We need the ring that holds the torch flange's bearings in the robot's wrist. Datum: distances from the bend axis along the flange's axis. A matched pair of angular contact bearings, 70 × 90 × 10 each, stands between 64 and 84 mm. Their outer rings rest on a step in the wrist at 64 mm and must be clamped firmly from the front. The wrist offers a 96 mm bore from 64 to 76 mm, then a flat face at 76 mm with eight M3 threads on a 103 mm circle, the first at 22.5°, in a recess 112.6 mm across. Ahead of the bearings runs a 75 × 85 × 5 lip seal. The turning flange passes at 90.5 mm. Payload is 6 kg, with 10 N m of tilt. A 4 mm gauge key marks the zero at the front edge. Spatter and dust come from the front. Yearly need: 2,000.

The bearings' seat and the spigot that centres it must run true, or the torch will wobble. I turn pilot and bores in one chucking, from 7075-T6: the ring sits at the far end of the arm, where weight costs most, and its wall is only 3 mm between the 90 and 96 mm diameters.

The 90 mm bore is 19.5 mm long for 20 mm of bearings, so the sleeve's end stays clear of the wrist's step. A shoulder at 84 mm presses the outer rings against that step. The flange stands 0.3 mm off the wrist's face, so the M3 screws clamp the bearings and not the face. Each bearing may be 0.15 mm narrow, though, and two such would close the gap. No feeler reaches it at the bottom of the recess, so measure before fitting: with both bearings home against the shoulder, the flange's back should be 12.3 mm from their far end, and the wrist's bore is 12 mm deep. Take both depths on the real pieces, and skim the flange's back if they differ by less than 0.1 mm. Then set the ring in liquid sealant, which keeps dust out of the gap.

The seal sits in an 85 mm bore ahead of the shoulder. The ring ends at 90 mm, 0.5 mm short of the turning flange. The screws lie outside that flange, which is 88 mm across; their heads are sunk 4 mm so that none stands proud of the front. A slot 2 mm deep in the front takes the gauge key.

The model, in FreeCAD:

```python
"""Flange housing."""

import math
import FreeCAD as App
import Part
from FreeCAD import Vector


def polar(radius, degrees):
    return radius * math.cos(math.radians(degrees)), radius * math.sin(math.radians(degrees))


def ring(circle, count, start=0):
    return [polar(circle / 2, start + 360 * k / count) for k in range(count)]


def zero_slot(level, start, end, deep=3):
    """A radial slot in a joint's face. At the axis's zero a 4 mm gauge key enters it and the one across the joint"""
    slot = Part.makeBox(4, end - start, deep + 0.5, Vector(-2, -end, level - deep))
    upright = [e for e in slot.Edges if e.BoundBox.ZLength > deep]
    return slot.makeFillet(1.6, upright)


LEAD_IN = 0.5
SLIP = 0.02
DRAW_UP = 0.3  # a bearing's clamp stands so far off its housing, so that the screws press the ring
CLEARANCE = 3.4
COUNTERBORE = 6.5
FLANGE_BEARING = (70, 90, 10)
FLANGE_SEAL = (75, 85, 5)
WRIST_FRONT = -76
BOTTOM, SHOULDER, TOP = 64.5, 84, 90
GRIP, SUNK = 10, 4

spigot = (96 - SLIP) / 2
rim = 112 / 2
bearing = FLANGE_BEARING[1] / 2
seal = FLANGE_SEAL[1] / 2
flange = DRAW_UP - WRIST_FRONT

# The line along the steps of a turned face, each standing edge broken as a lead-in.
profile = [
    (spigot - LEAD_IN, BOTTOM),
    (spigot, BOTTOM + LEAD_IN),
    (spigot, flange),
    (rim - LEAD_IN, flange),
    (rim, flange + LEAD_IN),
    (rim, TOP - LEAD_IN),
    (rim - LEAD_IN, TOP),
    (seal + LEAD_IN, TOP),
    (seal, TOP - LEAD_IN),
    (seal, SHOULDER + LEAD_IN),
    (seal + LEAD_IN, SHOULDER),
    (bearing, SHOULDER),
    (bearing, BOTTOM + LEAD_IN),
    (bearing + LEAD_IN, BOTTOM),
]
points = [Vector(r, 0, z) for r, z in profile]
section = Part.Face(Part.makePolygon(points + points[:1]))
housing = section.revolve(Vector(0, 0, 0), Vector(0, 0, 1), 360)

cutters = []
for x, y in ring(103, 8, 22.5):
    depth = SUNK + GRIP + 0.2
    cutters.append(Part.makeCylinder(CLEARANCE / 2, depth, Vector(x, y, TOP - depth)))
    cutters.append(Part.makeCylinder(COUNTERBORE / 2, SUNK + 1, Vector(x, y, TOP - SUNK)))
cutters.append(zero_slot(TOP, 46, 60, 2))

result = housing.cut(cutters).removeSplitter()
Part.show(result)
```
